- Packs the gap between a hull floor and the gearbox that stands on it, and gives the seals round the gearbox's bolts a seat.
- Datum: the middle of the gearbox's foot.
- Gap: 2 mm, floor to foot.
- Bolts: four M8 from below, 42.5 mm to each side and 50 mm fore and aft.
- Each bolt has an O-ring of 12 mm bore and 2.5 mm cord, which must be squeezed to 2 mm and kept centred.
- The gearbox's casing covers 116 mm across by 140 mm along.
- It passes on the bolts' clamping force, with up to 480 N m of torque about an axis 70 mm above the foot: the motor's 8 N m brake, holding through the 60 to 1 gearing.
- Fixed to the floor before the gearbox arrives. Water may stand under the floor.
- 200 a year.

Loose washers would fill the gap, but they would have to be placed under a heavy gearbox, and wouldn't centre the rings. One 2 mm S235 plate does both. Its thickness is the O-ring's squeezed height, so tightening the bolts until metal meets metal always gives the right 20% squeeze.

The four holes are 17 mm, the outside diameter of the ring, and hold it round its bolt.

The plate is 152 mm long, 6 more than the casing at each end, so it can be welded to the floor there without the bead lifting the gearbox. Across it is 108 mm, 4 inside the casing's edge on each side, and 3 mm of metal remains beside each hole. It is a flat laser-cut piece with rounded corners, coated with the hull.

CAD program (build123d, mm):

```python
"""Foot pad. Lies between floor and reducer; its holes centre the O-rings round the foot bolts. z = 0 is its underside, on the floor; the reducer's foot is at z = 2."""

from build123d import *

SIDES = (-1, 1)
SHEET = 3
DRIVE_Z = 262
BELLY_Z = 187
FLOOR_Z = BELLY_Z + SHEET
BOLT_RING_SEAT = 17
REDUCER_HALF = 70
REDUCER_FEET = [(a * 42.5, b * 50) for a in SIDES for b in SIDES]
FOOT_PAD = (108, 152, DRIVE_Z - REDUCER_HALF - FLOOR_Z)

with BuildPart() as pad:
    with BuildSketch():
        RectangleRounded(*FOOT_PAD[:2], 6)
        with Locations(*REDUCER_FEET):
            Circle(BOLT_RING_SEAT / 2, mode=Mode.SUBTRACT)
    extrude(amount=FOOT_PAD[2])

result = pad.part
```
